A glue-dispensing machine stands on a frame of slotted aluminium profile. This bar crosses the frame behind the operator's knees, once under the deck and once near the floor. Positions are from the bar's middle.

- It fits between two side rails, 45 mm square with 8.2 mm slots on their mid-lines. Their inner faces lie at x = ±520, and all faces end flush.
- The deck lies on its top and takes an M5 screw at x = 0. A sheet panel lies on its front and takes M5 screws at x = ±300. All of them sit on the faces' mid-lines.
- Worst load: 180 N downward at x = -245 and again at x = 245. It may sag 1 mm.
- Its end joints are tightened from the rear, since the front is covered.
- Used indoors; 240 a year.

Flush faces and mid-line slots point to the same 45 mm profile as the side rails, in 6063-T6, sawn to 1,040 mm and anodised. Its slots take M5 nuts anywhere along the mid-lines, so neither deck nor panel needs a hole in the bar.

The section has about 138,000 mm⁴. With 180 N acting 275 mm from each end, the bending moment is 49.5 N m and the stress 8 MPa. Taken as hinged at its ends, the bar sags 0.6 mm, within the 1 mm allowed.

Anchor connectors join the ends. Each needs one 12 mm cross hole, 32 deep and 30 mm from the end, and its bolt runs in the 6.8 mm core. Both holes are in one face, which is turned to the rear so that a hex key reaches them. A saw cut and two jig-drilled holes are all the work there is.

The part in build123d (millimetres):

```python
"""Knee member. z runs along the bar from its left end, so its middle (x = 0 in the brief) is at z = 520; +X is the rear face and +Y the top."""

from build123d import *

TAP_DRILL = {3: 2.5, 4: 3.3, 5: 4.2, 6: 5.0, 8: 6.8}
WIDTH = 1130
DEPTH = 850
POST = 80
RAIL = 45
SLOT, SLOT_LIP, SLOT_ROOM = 8.2, 3, 22  # 45 series, slot 8
CASTER_HEIGHT = 100
FOOT_THICK = 10
DECK_TOP, DECK_THICK, HOOD_TOP, HOOD_FRONT = 770, 10, 1755, 80
SIDE = WIDTH / 2
OPENING = SIDE - POST
MID = RAIL / 2
FOOT_TOP = CASTER_HEIGHT + FOOT_THICK
DECK_UNDER = DECK_TOP - DECK_THICK
STAND_SIDE, HOOD_SIDE = DEPTH - 2 * POST, DEPTH - HOOD_FRONT - 2 * POST
PROFILE_LENGTH = {
    "Front leg": DECK_UNDER - FOOT_TOP, "Hood post": HOOD_TOP - DECK_TOP, "Rear post": HOOD_TOP - FOOT_TOP,
    "Cross member": 2 * OPENING, "Knee member": WIDTH - 2 * RAIL, "Stand member": STAND_SIDE, "Hood member": HOOD_SIDE}
ANCHOR_AT, ANCHOR_D, ANCHOR_DEPTH = 30, 12, 32
WAYS = {"+X": (1, 0, 0), "-X": (-1, 0, 0), "+Y": (0, 1, 0), "-Y": (0, -1, 0), "+Z": (0, 0, 1), "-Z": (0, 0, -1)}
DOWN = (Align.CENTER, Align.CENTER, Align.MAX)
CUT = Mode.SUBTRACT


def on(face, level, spot=(0, 0)):
    """A place on the face that looks that way, z pointing out of it; spot holds the other two coordinates."""
    axis, point = "XYZ".index(face[1]), list(spot)
    point.insert(axis, level)
    return Location(Plane(tuple(point), x_dir=WAYS["+X" if axis else "+Y"], z_dir=WAYS[face]))


def square(side, x=0, y=0):
    return [(x + i * side / 2, y + j * side / 2) for i in (-1, 1) for j in (-1, 1)]


def drilled(face, level, spots, d, depth):
    with Locations(*[on(face, level, spot) for spot in spots]):
        Cylinder(d / 2, depth, align=DOWN, mode=CUT)


HALF_SLOT = [(MID + 1, SLOT / 2), (MID - SLOT_LIP, SLOT / 2), (MID - SLOT_LIP, SLOT_ROOM / 2), (13.3, SLOT_ROOM / 2), (7, 4.7)]
T_SLOT = HALF_SLOT + [(u, -v) for u, v in HALF_SLOT[::-1]]
CORNER_VOID, VOID_AT = 8, 16.25


def member_section():
    with BuildSketch() as section:
        RectangleRounded(RAIL, RAIL, 1.5)
        with PolarLocations(0, 4):
            Polygon(*T_SLOT, align=None, mode=CUT)
        with Locations(*square(2 * VOID_AT)):
            Rectangle(CORNER_VOID, CORNER_VOID, mode=CUT)
        Circle(TAP_DRILL[8] / 2, mode=CUT)
    return section.sketch


name = "Knee member"

section, length = member_section(), PROFILE_LENGTH[name]
with BuildPart() as piece:
    extrude(section, length)
    drilled("+X", MID, [(0, ANCHOR_AT), (0, length - ANCHOR_AT)], ANCHOR_D, ANCHOR_DEPTH)

result = piece.part
```
